We need a hand-operated catch that keeps a hamper's side from bulging, two each, 100,000 a year.

Datum: the axis of a 4 mm floor wire parallel to the side, on which the catch pivots. Outward from it, the floor's 4 mm border lies at 38.5 mm and 3.8 mm down, and the side's 4 mm rail at 46 mm and 6 mm down. Two 2.5 mm wires run outward beneath the pivot wire, 25 mm apart. They are centred 3.05 mm down there, and rise to 0.75 mm down over the border.

The bulge pulls on the rail with up to 35 N. The rail may stand about 6 mm too far out before the catch goes on, so it should be drawn in. Before the floor swings up, the catch must turn right back onto it. It must stay shut by itself and need well under 30 N. All wires carry 80 microns of coat; the room is damp.

The catch has to be its own spring, so I bend it from 2 mm hard-drawn spring wire: a loop with a hook at one end and two eyes at the other. The eyes are left open, coated, and then curled round the pivot wire with a 4.7 mm bore.

Each leg has a knee 25 mm from the pivot. The knees are 0.8 mm a side too wide for the gap between the two floor wires, so they spring in and settle below the wires' centres. I estimate 4 N at the hook.

Beyond the knees the legs rise to lie on the floor's border. The hook starts 52 mm out and is raked 12 degrees inward, and the flare starts 9 mm down. The rail then bears on the straight part of the hook, and a bulging side pulls it down: 35 N at a lever of about 4 mm about the pivot gives 35 x 4 / 52 = 2.7 N. With 51 mm, 8 degrees and 7.5 mm, the rail would bear on the bend into the flare, where only 3 degrees of rake are left, and 35 N at a 3.7 mm lever would lift the hook with 35 x 3.7 / 51 = 2.5 N. Only friction and the knees' 4 N would hold it shut. Its tip flares 4 mm outward to gather a rail that stands about 6 mm out.

With 35 N at a 7.9 mm lever, two legs see 35 x 7.9 / (2 x 0.785) = 176 MPa, low for spring wire.

CAD program (FreeCAD, mm):

```python
"""Side catch. A loop that hooks over a side rail and keeps the side from bulging.

Its ends are curled round the pivot wire; until then they are open, with less curl and a straight tail."""

from math import asin, atan, cos, radians, sin, tan
import FreeCAD as App
import Part
from FreeCAD import Vector

FRAME_D = 4
GRID_D = 2.5
SETDOWN = 0.2
HINGE_PLAY = 0.7  # 0.4 is left between the coats
SLEEVE_BORE = FRAME_D + HINGE_PLAY
FLOOR_W = 385
FLOOR_COLUMNS = 10
CROSS_PITCH = FLOOR_W / FLOOR_COLUMNS
SIDE_CATCH_D = 2
SIDE_CATCH_W = 18
SIDE_CATCH_L = 52
EYE_R = (SLEEVE_BORE + SIDE_CATCH_D) / 2  # of the eyes and the other bends
EYE_CURL = 290  # degrees
SLOT_W = 25  # between the two long wires
KNEE = 25  # from the eye to a knee in each leg
SNAP = 0.8  # the knees spring in so far, and snap under the long wires: about 4 N at the hook
HOOK_RAKE = 12  # degrees past square, so that a bulging side draws its catch shut
WAIST = 9  # from the eye down to where the lead-in starts, so low that the side rail bears on the straight hook above the bend
HOOK_FLARE = 4  # outward and down: this lead-in draws in a rail that stands about 6 out
BEARER_RISE = FRAME_D - SETDOWN
LEG_RUN = CROSS_PITCH - KNEE  # from the knee, each leg rises to lie on the floor frame
LEG_SLOPE = tan(asin((FRAME_D + SIDE_CATCH_D) / 2 / LEG_RUN) - atan((BEARER_RISE - EYE_R) / LEG_RUN))
HOOK_TOP = LEG_SLOPE * (SIDE_CATCH_L - KNEE) - EYE_R
WAIST_L = SIDE_CATCH_L - (HOOK_TOP + WAIST) * tan(radians(HOOK_RAKE))


def left_and_right(corners):
    return corners + [(-x, y, z) for x, y, z in reversed(corners)]


SIDE_CATCH = left_and_right([
    (SIDE_CATCH_W / 2, 0, -EYE_R),
    ((SLOT_W - GRID_D - SIDE_CATCH_D) / 2 + SNAP, -KNEE, -EYE_R),
    (SIDE_CATCH_W / 2, -SIDE_CATCH_L, HOOK_TOP),
    (SIDE_CATCH_W / 2, -WAIST_L, -WAIST),
    (SIDE_CATCH_W / 2, -WAIST_L - HOOK_FLARE, -WAIST - HOOK_FLARE)])


def eye_points(end, knee):
    """The start, middle and tip of the eye that carries on from a leg."""
    end = Vector(*end)
    way = (end - Vector(*knee)).normalize()
    up = Vector(0, 0, 1)
    return [end + way * (EYE_R * sin(a)) + up * (EYE_R * (1 - cos(a)))
            for a in (0, radians(EYE_CURL / 2), radians(EYE_CURL))]


def rounded_edges(corners, radius):
    """The edges of an open polygon with its corners rounded."""
    edges = []
    start = corners[0]
    for before, corner, after in zip(corners, corners[1:], corners[2:]):
        back = (before - corner).normalize()
        onward = (after - corner).normalize()
        half_angle = back.getAngle(onward) / 2
        setback = radius / tan(half_angle)
        bend_start = corner + back * setback
        bend_middle = corner + (back + onward).normalize() * (radius / sin(half_angle) - radius)
        bend_end = corner + onward * setback
        edges.append(Part.LineSegment(start, bend_start).toShape())
        edges.append(Part.Arc(bend_start, bend_middle, bend_end).toShape())
        start = bend_end
    edges.append(Part.LineSegment(start, corners[-1]).toShape())
    return edges


loop = rounded_edges([Vector(*corner) for corner in SIDE_CATCH], EYE_R)
first_eye = Part.Arc(*reversed(eye_points(SIDE_CATCH[0], SIDE_CATCH[1]))).toShape()
last_eye = Part.Arc(*eye_points(SIDE_CATCH[-1], SIDE_CATCH[-2])).toShape()
path = Part.Wire([first_eye, *loop, last_eye])

tip = first_eye.FirstParameter
profile = Part.Wire(Part.Circle(first_eye.valueAt(tip), first_eye.tangentAt(tip), SIDE_CATCH_D / 2).toShape())
result = path.makePipeShell([profile], True, False)
Part.show(result)
```
